- The front face of an outdoor electrical cabinet, behind its door.
- The cabinet is 300 mm wide and 400 mm high outside, in 1.5 mm sheet. The frame closes its front between the walls. Datum: the outer lower left corner.
- Two concealed hinges are welded on at the left; their tabs lie 23.5 to 31.5 mm from the datum.
- The latch turns behind the right-hand rim, 177 mm up, and its tip reaches 286 mm from the datum.
- A 1.5 mm rain lip stands on the frame round the opening, and a foam strip 10 mm wide on the door presses on it.
- A circuit board of 170 × 110 mm and a receiver 156 mm wide go in through the opening.
- Rain and vibration. 40 a year.

I want the largest opening that hinges, latch and seal allow, because all the wiring is done through it. The frame is a flat piece of 1.5 mm DC01, like the walls it is welded to. At 297 × 397 mm it fits just inside them.

The window is 232 × 356 mm with 8 mm corners, round which the lip's strip can be bent. It sits off centre. On the left 44.5 mm of rim remain, for the hinge tabs and then, clear of them, the lip and the foam. On the other three sides 20.5 mm are enough. The right-hand edge lies 278 mm from the cabinet's left, so the latch laps the rim by 8 mm.

One laser cut makes the piece, with no folds. The rain lip and the cabinet's walls stiffen it once they are welded on, and it is coated with the finished box.

The model, in CadQuery:

```python
"""Cabinet frame, seen from the door: x = 0 is the middle of the cabinet's width, 150 mm right of the datum; y = 0 is the cabinet's underside, and z = 0 the frame's front."""

import cadquery as cq

w, h = 300, 400
door_low, door_high = 0, 400
SKIN = 1.5
RIM = 22
HINGE_RIM = 46
WINDOW_R = 8

window_size = (w - RIM - HINGE_RIM, door_high - door_low - 2 * RIM)
window_place = ((HINGE_RIM - RIM) / 2, (door_low + door_high) / 2)

window = (
    cq.Workplane("XY", origin=(*window_place, 0))
    .rect(*window_size)
    .extrude(-SKIN)
    .edges("|Z")
    .fillet(WINDOW_R)
)

top = h - SKIN
frame = (
    cq.Workplane("XY", origin=(0, SKIN, -SKIN))
    .box(w - 2 * SKIN, top - SKIN, SKIN, centered=(True, False, False))
    .cut(window)
)

result = frame
```
